Two upright plates, with inner faces 220 mm apart, carry an excavator's boom on its slewing deck. Both the boom's foot and the foot of its lifting cylinder are pinned between them.

Positions run forward from the slew axis and up from the base plate that the part stands on:
- Boom foot pin: 630 forward, 520 up, in a collar 100 mm outside.
- Cylinder foot pin: 879 forward, 240 up, in a boss 100 mm outside.
- Each pin is kept from turning by an M12 bolt 65 mm from its centre.
- Base plate: from 650 forward to 415 behind.
- Deck surface: 200 up. Deck's front edge: 1,110 forward. A cross plate closes the frame 400 behind.
- Hose bundles cross at 280 forward, 100 up, and at the slew axis, 70 up; each needs 90 mm clear inside a grommet with a 100 mm seat.

The cylinder pushes with 233 kN at its relief, shared by the two plates. Four plates a year; outdoor use.

Each plate takes about 116 kN at the cylinder pin, and nearly as much back at the boom's foot. Keeping both pins in one plate closes that force loop with no weld in it but the one round each boss.

I use 20 mm S355. The weld bevels leave 12 mm of the hole's wall to bear on a 100 mm boss, at 116,000 ÷ (100 × 12) = 97 MPa. Laser cutting gives the outline and the boss holes, which are 0.4 mm over size so that the bosses can be lined up on a mandrel before welding.

With that gap, the weld round each boss carries the load before the boss bears on the plate. Welded 4 mm deep on both faces, it sees 116,000 ÷ (2 × π × 100 × 4) = 46 MPa of shear. The cylinder's boss also reaches 79 mm inward from the plate. If its pin bears only at the inner end, 89 mm from the plate's middle, bending adds up to 116,000 × 89 ÷ (2 × π × 50² × 4) = 164 MPa. Together that is √(46² + 164²) = 170 MPa, under the 240 or so that a weld in S355 may carry. The plate's own bending round this boss is not summed here, and must be checked before plates are cut. Fillets have no room here: the foot collar is flush with the plate, and the pins' keepers lie flat on its outer face. So both edges of each boss hole are bevelled 4 mm at 45° for this weld, and the outer welds are ground flush. That is done before the deck is fitted, as the cylinder's boss reaches 10 mm below the deck's surface.

The plate is 1,510 mm long and 630 high. A 110 mm radius round the foot pin leaves 60 mm of steel outside the collar. In front, the edge drops in a 120 mm hollow that still leaves 52 mm beside the cylinder's boss. Behind the pin, it falls to deck level.

The hose holes are 100 mm, for the grommets. The M12 holes are tapped in the plate, so the pins need no separate keeper blocks. They are tapped after welding, as the bevels come within 5 mm of them.

CAD program (CadQuery, mm):

```python
"""Main plate. x runs rearward from the slew axis, so forward is -x; y runs up from the ground, and the base plate's top is at y = 720."""

import math
import cadquery as cq

WELD_GAP = 0.4  # a cut hole over the boss or tube that is welded into it
WELD_BEVEL = 4  # at 45 degrees, on both edges of each boss hole; the outer welds are ground flush
SEAT_Z = 604
RING_SEAT_T = 25
RECESS = 2
RING_Z = SEAT_Z + RING_SEAT_T - RECESS
RING_HIGH = 75
BASE_Z = RING_Z + RING_HIGH - RECESS
BASE_T = 20
FRAME_Z = BASE_Z + BASE_T
DECK_X = (-1110, 1130)
DECK_Z = 920
MAIN_T = 20
CROSS_X = 400
BOOM_FOOT, BOOM_RAM_FOOT = (-630, 1240), (-879, 960)
MAIN_PLATE = [(DECK_X[0], FRAME_Z, 0), (CROSS_X, FRAME_Z, 0), (CROSS_X, DECK_Z, 0), (-90, DECK_Z + 150, -150), (*BOOM_FOOT, 110),
              (-1010, 1140, -120), (DECK_X[0] + 15, 975, 15)]
MAIN_WAYS = [(-280, 820), (0, 790)]  # for hoses
FLAG_REACH, FLAG_BOLT = 65, 12
GROMMET_HOLE = 100
BOSS_D = 100
FLAG = {"foot": -60, "ram foot": -15}


def polar(radius, angle):
    return cq.Vector(radius * math.cos(math.radians(angle)), radius * math.sin(math.radians(angle)))


def heading(v):
    return math.degrees(math.atan2(v.y, v.x))


def tangent(a, b):
    """The ends of the straight edge from circle a to circle b; a positive radius lies on its left."""
    span = cq.Vector(b[0] - a[0], b[1] - a[1])
    right = polar(1, heading(span) - math.degrees(math.asin((b[2] - a[2]) / span.Length)) - 90)
    return cq.Vector(*a[:2]) + right * a[2], cq.Vector(*b[:2]) + right * b[2]


def contour(circles):
    """Outline that runs round the circles anticlockwise from a sharp first corner; a negative radius makes a hollow."""
    outline = cq.Workplane("XY").moveTo(*circles[0][:2])
    for a, b in zip(circles, circles[1:] + circles[:1]):
        start, end = tangent(a, b)
        if a[2]:
            outline = outline.tangentArcPoint((start.x, start.y), relative=False)
        outline = outline.lineTo(end.x, end.y)
    return outline.close()


def flag_bolt(at, angle):
    return (cq.Vector(*at) + polar(FLAG_REACH, angle)).toTuple()[:2]


boss_hole = BOSS_D + WELD_GAP

result = (
    contour(MAIN_PLATE)
    .extrude(MAIN_T)
    .faces(">Z")
    .workplane(origin=(0, 0, MAIN_T))
    .pushPoints([BOOM_FOOT, BOOM_RAM_FOOT])
    .hole(boss_hole)
    .pushPoints([flag_bolt(BOOM_FOOT, FLAG["foot"]), flag_bolt(BOOM_RAM_FOOT, FLAG["ram foot"])])
    .hole(FLAG_BOLT)
    .pushPoints(MAIN_WAYS)
    .hole(GROMMET_HOLE)
    .edges("%CIRCLE")
    .filter(lambda e: abs(e.radius() - boss_hole / 2) < 0.01)
    .chamfer(WELD_BEVEL)
)
```
